This part joins a hand brace to the working end of its drill chuck. From its rear face it takes a 12 mm spindle, 20 mm long, with a 3 x 18 mm spring pin across it at 5.5 mm; over it screws a sleeve whose M24 x 1.5 thread starts 6 mm from that face and whose 22.5 H8 bore runs from 27 to 52 mm, and four threads must still engage after the sleeve moves 10 mm forward. Inside its front end an 18.9 mm thrust piece turns on a flat pivot 39.5 mm from the rear face, under 2,800 N and a 5 N m hand torque, and carries three sprung jaws that widen from 52.5 mm on and whose toes, at 44.5 to 46 mm, swing out to 10.1 mm radius and must catch there when the sleeve is off; we need 20,000 a year for damp sheds.

Everything here is round about one axis except the pin hole, so I turn it from C45 bar in two holdings, cross-drill it in a jig and finish it in satin chrome. Thread and pilot are cut in one holding so that they share an axis.

The stub is 18.5 mm across, which hides the 18 mm pin and lets the sleeve pass. The thread runs from 10 to 24 mm and keeps 4.4 turns engaged with the sleeve forward. It runs out into a 21.8 mm neck. The pilot is 22.47 mm and ends at 51.5 mm, short of the jaws' wide part.

The cup is 19 mm across and 12 mm deep, so its floor meets the pivot at 39.5 mm. A groove 20.4 mm across and 2.5 mm wide catches the toes. It leaves only 1.0 mm of wall, but the thrust goes from the floor straight back to the thread and never crosses it. The socket is 12 H8, drilled 1.5 mm deeper than the spindle to give the reamer room.

The part in OpenSCAD (millimetres):

```openscad
// Body.

$fn = 96;

EDGE = 0.3;
CARBIDE_POINT = 140;
SHELL_L = 59.5;
CONE_ANGLE = 20;
BORE_D = 22.5;
PILOT_PLAY = 0.03;  // H8/f7 (ISO 286) on the body's pilot, over 23 mm shut and 13 open
THREAD_D = 24;
STUB_D = 18.5;
STUB_OUT = 6;
STUB_CHAMFER = 1;
PIN_D = 3;  // for the brace's spring pin, ISO 8752 3 x 18
PIN_AT = 5.5;
PIN_SINK_D = 3.6;
SOCKET_D = 12;  // 12 H8 (ISO 286) for the brace's spindle
SOCKET_L = 20;
REAMER_ROOM = 1.5;
THREAD_FROM = 10;
THREAD_TO = 24;
NECK_D = 21.8;  // thread relief
NECK_L = 3.5;
CUP_D = 19;
CUP_L = 12;
GROOVE_D = 20.4;  // takes the toes of the open jaws, so that nothing drops out with the shell off
GROOVE_W = 2.5;
PIVOT_H = 1;
FLOOR_T = 4;
JAW_OUT = 6;
JAW_L = 27;
TOE_H = 1.5;
eps = 0.01;

// Length of a drill's point.
function point_length(d, angle = CARBIDE_POINT) = d / 2 / tan(angle / 2);

SLOPE = tan(CONE_ANGLE);
LEAD_IN = (THREAD_D - NECK_D) / 2;
HEEL_AT = SHELL_L + JAW_OUT - JAW_L;
PIVOT_AT = HEEL_AT - FLOOR_T - PIVOT_H;
PILOT_D = BORE_D - PILOT_PLAY;
BODY_L = STUB_OUT + PIVOT_AT + CUP_L;
GROOVE_AT = STUB_OUT + HEEL_AT - (GROOVE_W - TOE_H) / 2;
BODY_OUTSIDE = [
    [STUB_D / 2 - STUB_CHAMFER, 0], [STUB_D / 2, STUB_CHAMFER],
    [STUB_D / 2, THREAD_FROM], [NECK_D / 2, THREAD_FROM],
    [THREAD_D / 2, THREAD_FROM + LEAD_IN], [THREAD_D / 2, THREAD_TO - LEAD_IN],
    [NECK_D / 2, THREAD_TO], [NECK_D / 2, THREAD_TO + NECK_L - LEAD_IN],
    [PILOT_D / 2, THREAD_TO + NECK_L], [PILOT_D / 2, BODY_L - LEAD_IN],
    [PILOT_D / 2 - LEAD_IN * SLOPE, BODY_L]
];

socket_end = SOCKET_L + REAMER_ROOM;

module body() {
    difference() {
        // Stub, thread and pilot, with the cup and the socket
        rotate_extrude()
            polygon(concat(BODY_OUTSIDE, [
                [CUP_D / 2 + EDGE, BODY_L], [CUP_D / 2, BODY_L - EDGE], [CUP_D / 2, BODY_L - CUP_L],
                [0, BODY_L - CUP_L], [0, socket_end + point_length(SOCKET_D)],
                [SOCKET_D / 2, socket_end], [SOCKET_D / 2, EDGE], [SOCKET_D / 2 + EDGE, 0]
            ]));

        // Groove for the toes
        translate([0, 0, GROOVE_AT])
            cylinder(d = GROOVE_D, h = GROOVE_W);

        // Cross hole for the mounting pin, right through
        translate([-STUB_D / 2 - eps, 0, PIN_AT])
            rotate([0, 90, 0]) {
                cylinder(d = PIN_D, h = STUB_D + 2 * eps);
                cylinder(r1 = PIN_SINK_D / 2 + eps, r2 = 0, h = PIN_SINK_D / 2 + eps);
            }
    }
}

body();
```
